Seal the joint between a ceramic fuse body and its metal end plate, so that neither sand nor flame gets out when an arc raises 4 MPa inside. The body is 21 x 36 mm with 1.5 mm corner radii; its axis is the datum.

Through the joint pass:
- a copper knife 6 mm thick, from 14.5 mm below the axis to 0.5 mm above. Its lowest 5 mm narrows to 2.4 mm; its top corners have 2 mm radii and its bottom corners 1.2 mm. Its flange lies flush in the body and must be clamped too;
- two 2.9 mm screws, at 6.5 mm right, 13.5 mm up, and 6.5 mm left, 13.5 mm down;
- at one end only, a 5 mm plug on the centreline, 7 mm up.

The ground ceramic is hard and not perfectly flat, and the knife runs warm for years. You may use up to 1.5 mm of thickness; the body is ground to suit. Both ends together take 200,000 a year.

Ground ceramic against metal needs something soft between them, or the screws load a few high spots. Rubber would age beside a warm knife, so I choose aramid paper, 1 mm thick. It gives a little under the screws and stands the heat.

The outline follows the body. The knife's slot has no play, which closes the path that sand would take first. The screw holes are 3 mm, just over the thread, and the plug hole is 5 mm.

I cut the plug hole in every gasket. At the other end the solid plate covers it, and one part then serves both ends without being sorted.

The shape is flat with no fine detail, so a steel-rule die cuts it in one stroke. The narrowest web, between a screw hole and the side, is 2.5 mm. That is a little under the 3 mm that suits such a die, so the first sheets must prove it.

CAD program (FreeCAD, mm):

```python
"""Gasket. Origin: on the body's axis, in the face on the body."""

import FreeCAD as App
import Part
from FreeCAD import Vector

BLADE_T = 6
BLADE_H = 15
BLADE_Z = 35
EDGE_T, TAPER_H, BACK_R = 2.4, 5, 2
GASKET_HOLE = 3
BODY_W, BODY_H, BODY_R, BODY_Z = 21, 36, 1.5, 49.5
CORNER_Y, CORNER_Z = 6.5, 13.5  # screw holes, from the body's axis
GASKET_T = 1  # the plate screws squeeze it by about a tenth, which is not drawn
PLUG_Z = 56.5
PLUG_D = 5
PLATE_SCREWS = [(CORNER_Y, CORNER_Z), (-CORNER_Y, -CORNER_Z)]  # on a diagonal


def symmetric(*half):
    return [*half, *[(-x, y) for x, y in reversed(half)]]


BLADE_CORNERS = symmetric((EDGE_T / 2, 0), (BLADE_T / 2, TAPER_H), (BLADE_T / 2, BLADE_H))


def upright_edges(shape):
    return [e for e in shape.Edges if e.BoundBox.ZLength > GASKET_T / 2]


def blade_prism():
    """Round back and tapered lower edge. Origin: middle of that edge."""
    points = [Vector(x, y, 0) for x, y in BLADE_CORNERS]
    face = Part.Face(Part.makePolygon(points + points[:1]))
    prism = face.extrude(Vector(0, 0, GASKET_T))
    back = [e for e in upright_edges(prism) if abs(e.CenterOfMass.y - BLADE_H) < 0.01]
    prism = prism.makeFillet(BACK_R, back)
    edge = [e for e in upright_edges(prism) if abs(e.CenterOfMass.y) < 0.01]
    return prism.makeFillet(EDGE_T / 2, edge)


gasket = Part.makeBox(BODY_W, BODY_H, GASKET_T, Vector(-BODY_W / 2, -BODY_H / 2, 0))
gasket = gasket.makeFillet(BODY_R, upright_edges(gasket))

openings = [blade_prism().translated(Vector(0, BLADE_Z - BODY_Z, 0))]
for x, y in PLATE_SCREWS:
    openings.append(Part.makeCylinder(GASKET_HOLE / 2, GASKET_T, Vector(x, y, 0)))
openings.append(Part.makeCylinder(PLUG_D / 2, GASKET_T, Vector(0, PLUG_Z - BODY_Z, 0)))

result = gasket.cut(openings)
Part.show(result)
```
